A robot's aluminium forearm turns in a bearing, and a rubber lip seal keeps grit out of it. The lip needs something harder than aluminium to run on. Positions are measured from the bearing's outer face toward the wrist.

- Journal: 109.99 mm, with a shoulder at 11 mm.
- The bearing's inner ring (110 mm bore) is clamped against that shoulder through this part, with about 80 kN.
- Seal: 115 × 130 × 8 mm, between 2 and 10 mm, its lip at 4.2 mm. It slides on from the bearing's side.
- No grease may creep out along the journal.
- Speed up to 430°/s, with grinding dust outside.
- 800 a year.

Dust in the lip would soon groove soft metal, so this is a C45 ring, hardened and then ground outside, in the bore and on both ends. So thin a ring can warp in hardening by more than its gap on the journal. The surface passes the lip at up to 0.43 m/s.

It is 11 mm long, 115 mm outside and 110.03 mm inside. The 0.04 mm gap on the journal takes retaining compound, which also blocks the path for grease. A press fit would strain the thin ring and spoil its roundness.

The seal arrives from the bearing's side, so that end has a 15° cone, 3.4 mm long. It stops 0.8 mm short of the lip's line. The cone narrows the end face to about 1.3 mm, or 452 mm². The clamping force presses on it with 80,000 / 452 = 177 MPa, which the steel bears easily.

The model, in build123d:

```python
"""J4 seal track. z runs toward the wrist from the bearing's elbow-side face, so the brief's datum, its outer face, is at z = 12."""

import math
from build123d import *

def sleeve(bore, outside, z0, z1, edge=0.5):
    """The section of a ring with all four edges broken."""
    a, b = bore / 2, outside / 2
    return [(a, z0 + edge), (a + edge, z0), (b - edge, z0), (b, z0 + edge), (b, z1 - edge), (b - edge, z1), (a + edge, z1), (a, z1 - edge)]


def seal_track(bore, outside, z0, z1, edge, cone):
    """A sleeve whose low end has a cone of 15 degrees, over which a seal's lip slides on."""
    section = sleeve(bore, outside, z0, z1, edge)
    return [*section[:2], (outside / 2 - cone, z0), (outside / 2, z0 + round(cone / math.tan(math.radians(15)), 1)), *section[4:]]


BOND_GAP = 0.03
J4_BEARING = (110, 135, 12)
COLLAR_SEAL = (115, 130, 8)
DRUM_FRONT = 218
COLLAR_LENGTH = 22
FOREARM_SHOULDER = DRUM_FRONT + COLLAR_LENGTH + 1  # the seal track and the bearing's inner ring are clamped against it
J4_TRACK_SECTION = seal_track(J4_BEARING[0] + BOND_GAP, COLLAR_SEAL[0], J4_BEARING[2], FOREARM_SHOULDER - DRUM_FRONT, 0.3, 0.9)


def half_section(profile):
    """The sketch (radius, z) of a round piece."""
    return Face(Wire.make_polygon([(r, 0, z) for r, z in profile]))


def turned(profile, place=Location()):
    return Solid.revolve(half_section(profile), 360, Axis.Z).moved(place)


def hole_section(holes):
    r, depth = holes.d / 2, holes.depth
    mouth = [(r, 0)]
    if holes.head:
        mouth = [(holes.head / 2, 0), *([] if holes.cone else [(holes.head / 2, -holes.sink)]), (r, -holes.sink)]
    core = (holes.d - holes.pitch) / 2
    floor = [(core, -depth), (core, -holes.pilot), (0, -holes.pilot)] if holes.pilot > depth else [(0, -depth)]
    return [(0, 0), *mouth, (r, -depth), *floor]


def drill(*patterns):
    add([turned(hole_section(holes), holes.side.at(point)) for holes in patterns for point in holes.points], mode=Mode.SUBTRACT)


def round_piece(profile, *patterns):
    with BuildPart() as piece:
        revolve(half_section(profile), Axis.Z)
        if patterns:
            drill(*patterns)
    return piece.part


result = round_piece(J4_TRACK_SECTION)
```
